Datum for everything here: the motor's mounting face, distances rearward. The part carries a stepper motor's rotor and drives the machine at up to 3,000 rpm.

- Customer hubs bored 6.35 mm slide on at both ends: from -20.6 mm to the face, and from 79 to 98 mm. Limits +0/-0.013.
- Ball bearings, 10 mm bore, inner rings 16.4 mm across: at 1.5 to 10.5 mm and 64.5 to 73.5 mm. A loose 1 mm spacer sits ahead of the second.
- Toothed steel packs, 12 mm bore (+0.015/-0.035), with ring magnets of 12.3 mm bore between them, fill 12 to 63 mm. They are pressed on from the rear. A tab in each pack, 2.98 mm wide with its tip 5.35 mm from the axis, sets the teeth's angle.
- The magnets are magnetised lengthwise, and no flux may bypass the packs.

Loads: 90 N sideways at -10.3 mm, 58 N along, 1.14 N m. 20,000 a year.

A magnetic shaft would short the magnets, so the material is stainless 303, which is austenitic and cuts freely. The part is turned, and its fits are ground between centres. For that, both ends have 60° centre holes with a 1.6 mm pilot and a 3.35 mm mouth (ISO 6411, A1.6/3.35), for which the 5.55 mm end faces have room. They are 3.5 mm deep, and the grinding centre's point reaches 2.9 mm. In a plain 90° cone, 1.6 mm across and 0.8 mm deep, the centre would bottom on its point, which needs 1.4 mm there.

The weakest section is the front 6.35 mm end, where an 0.8 mm fillet starts 10.5 mm behind the load: 90 x 10.5 / 25.1 = 38 MPa. Torque adds 1,140 / 50.3 = 23 MPa of shear. Both are low for this steel.

A 14 mm collar, 1.5 mm thick, stops the packs on one side and the front bearing on the other. The packs sit on a knurl ground to 12.03 mm, tight on every bore in the band. The rear shoulder is at 63.5 mm, 0.5 mm clear of the packs, so only the shaft and the loose spacer set the distance between the bearings.

The keyway is 3 mm wide with its floor 5.2 mm from the axis. That is above the 10 mm journals, so the cutter runs out over them without touching. Reliefs of 0.2 mm at the ground shoulders let the wheel finish.

The part in CadQuery (millimetres):

```python
"""Shaft."""

import cadquery as cq

SHAFT_D, SHAFT_OUT = 6.35, 20.6
REAR_SHAFT_OUT = 19
FRONT_CAP_L, STACK_L, REAR_CAP_L = 11.5, 52, 15.5
REAR_CAP_AT = FRONT_CAP_L + STACK_L
BODY_L = REAR_CAP_AT + REAR_CAP_L
EDGE = 0.3
SHEET = 0.5
KEYWAY_W, KEYWAY_FLOOR = 3, 5.2  # the floor from the axis
SECTION_SHEETS = 22  # the packs are gauged and matched, so that the rotor's length holds within 0.3
SECTION_L = SECTION_SHEETS * SHEET
MAGNET_T = 3
SPACER_T = 1
ROTOR_L = 4 * SECTION_L + 2 * MAGNET_T + SPACER_T
ROTOR_AT = FRONT_CAP_L + (STACK_L - ROTOR_L) / 2
COLLAR_D, COLLAR_T = 14, 1.5  # on the shaft: the packs stop on one side of it, the front bearing on the other
CORE_END_AT = ROTOR_AT + ROTOR_L + 0.5  # the rear shoulder stands clear of the packs, so the shaft alone spaces the bearings
BUSHING_T = 1
BEARING_W = 9
COLLAR_AT = ROTOR_AT - COLLAR_T
FRONT_BEARING_AT = COLLAR_AT - BEARING_W
REAR_BEARING_AT = CORE_END_AT + BUSHING_T
WAVE_AT = REAR_BEARING_AT + BEARING_W
JOURNAL_D = 10.004  # 10 k5: the fit takes about 0.005 of the bearings' 0.008 to 0.023 of clearance, and heat 0.002
KNURL_D = 12.03  # straight knurl under the rotor, over its ground crests
RELIEF_W, RELIEF_H = 0.8, 0.2  # at each ground shoulder
JOURNAL_OUT, SHOULDER_R, SHAFT_CHAMFER = 0.5, 0.8, 0.4
CENTRE_D, CENTRE_MOUTH_D, CENTRE_L = 1.6, 3.35, 3.5  # ISO 6411 A1.6/3.35; a 60-degree grinding centre's point reaches 2.9 deep
CENTRE_CONE_L = (CENTRE_MOUTH_D - CENTRE_D) / 2 * 3 ** 0.5  # 60 degrees
CENTRE_POINT_L = CENTRE_D / 2 / 3 ** 0.5  # left by the drill, 120 degrees
SHAFT_END_AT = BODY_L + REAR_SHAFT_OUT
FRONT_SHOULDER_AT, REAR_SHOULDER_AT = FRONT_BEARING_AT - JOURNAL_OUT, WAVE_AT + JOURNAL_OUT

tip, journal, knurl, collar = SHAFT_D / 2, JOURNAL_D / 2, KNURL_D / 2, COLLAR_D / 2
centre = [(0, CENTRE_L), (CENTRE_D / 2, CENTRE_L - CENTRE_POINT_L), (CENTRE_D / 2, CENTRE_CONE_L), (CENTRE_MOUTH_D / 2, 0)]  # radius, depth
half = [
    *[(r, depth - SHAFT_OUT) for r, depth in centre],
    (tip, -SHAFT_OUT), (tip, FRONT_SHOULDER_AT),
    (journal - SHAFT_CHAMFER, FRONT_SHOULDER_AT), (journal, FRONT_SHOULDER_AT + SHAFT_CHAMFER),
    (journal, COLLAR_AT - RELIEF_W), (journal - RELIEF_H, COLLAR_AT - RELIEF_W), (journal - RELIEF_H, COLLAR_AT),
    (collar, COLLAR_AT), (collar, ROTOR_AT),
    (knurl - RELIEF_H, ROTOR_AT), (knurl - RELIEF_H, ROTOR_AT + RELIEF_W), (knurl, ROTOR_AT + RELIEF_W),
    (knurl, CORE_END_AT - EDGE), (knurl - EDGE, CORE_END_AT),
    (journal - RELIEF_H, CORE_END_AT), (journal - RELIEF_H, CORE_END_AT + RELIEF_W), (journal, CORE_END_AT + RELIEF_W),
    (journal, REAR_SHOULDER_AT - SHAFT_CHAMFER), (journal - SHAFT_CHAMFER, REAR_SHOULDER_AT),
    (tip, REAR_SHOULDER_AT), (tip, SHAFT_END_AT),
    *[(r, SHAFT_END_AT - depth) for r, depth in reversed(centre)],
]
shaft = cq.Workplane("XZ").polyline(half).close().revolve(360, (0, 0, 0), (0, 1, 0))
at_tip = shaft.edges("%CIRCLE").filter(lambda e: abs(e.radius() - tip) < 0.001).sort(lambda e: e.Center().z)
shaft = at_tip[1:3].fillet(SHOULDER_R)

# the keyway runs out over both journals
keyway = (
    cq.Workplane("XY")
    .box(KEYWAY_W, collar, CORE_END_AT - COLLAR_AT, centered=(True, False, False))
    .translate((0, KEYWAY_FLOOR, COLLAR_AT))
)

result = shaft.cut(keyway)
```
